Eight short ducts carry water-based coolant from a spinning trough down into the upper wheel of a lapping machine, across an open space 26 mm high. Above, each meets a 14 mm hole in the trough's 2 mm stainless floor; below, it enters an 18.5 mm bore, 11 mm deep, in an iron flange, where a 13.5 mm hole leads on. All eight sit on a 450 mm circle, turn at up to 104 rpm and go into their bores together when the trough is lowered on to the flange's ribs, which must carry it. The yearly need is 320.

Each duct is a sawn piece of stainless tube, 18 mm outside and 14 mm inside. The bore matches the hole in the trough's floor, so no step narrows the flow there, and the 2 mm wall is as thick as the floor to which its end is welded.

The length is 36 mm: 26 mm across the open space and 10 mm inside the flange. That stops 1 mm short of the bore's bottom. A longer tube could touch there first and hold the trough off its ribs.

Round the tube there is 0.25 mm of play, so all eight find their bores together although welding has moved them a little. The joint has no seal, so a little coolant may escape through this play.

Stainless 304 welds to the stainless floor and needs no coating inside.

CAD program (build123d, mm):

```python
"""Feed tube."""

import math
from build123d import *

RIB_TOP = 100
FEED_TUBE_D = 18
FEED_TUBE_Z = 64
ADD = Mode.ADD
HOME = Location()


def rect(u0, u1, v0, v1, r=0):
    return [(u0, v0, r), (u1, v0, r), (u1, v1, r), (u0, v1, r)]


def outline(corners):
    """A face through corners (u, v), or (u, v, radius) where they are rounded."""
    points, turns = [Vector(*corner[:2]) for corner in corners], []
    for k, (corner, point) in enumerate(zip(corners, points)):
        radius = corner[2] if len(corner) > 2 else 0
        if radius:
            back, ahead = ((points[(k + step) % len(points)] - point).normalized() for step in (-1, 1))
            half = math.radians(back.get_angle(ahead)) / 2
            leg, rise = radius / math.tan(half), radius / math.sin(half) - radius
            turns.append([point + back * leg, point + (back + ahead).normalized() * rise, point + ahead * leg])
        else:
            turns.append([point])
    return joined_up(turns)


def joined_up(turns):
    """A face whose corners and three-point arcs are joined by straight lines."""
    edges = []
    for turn, following in zip(turns, turns[1:] + turns[:1]):
        if len(turn) == 3:
            edges.append(Edge.make_three_point_arc(*turn))
        if (following[0] - turn[-1]).length > 1e-6:
            edges.append(Edge.make_line(turn[-1], following[0]))
    return Face(Wire(edges))


def turned(profile, mode=ADD, at=HOME, arc=360):
    """Revolves a profile of (radius, z) about z."""
    revolve(at * (Plane.XZ * outline(profile)), Axis.Z.located(at), arc, mode=mode)


inside = FEED_TUBE_D - 4
outside = FEED_TUBE_D
length = RIB_TOP - FEED_TUBE_Z

with BuildPart() as part:
    turned(rect(inside / 2, outside / 2, 0, length))

result = part.part
```
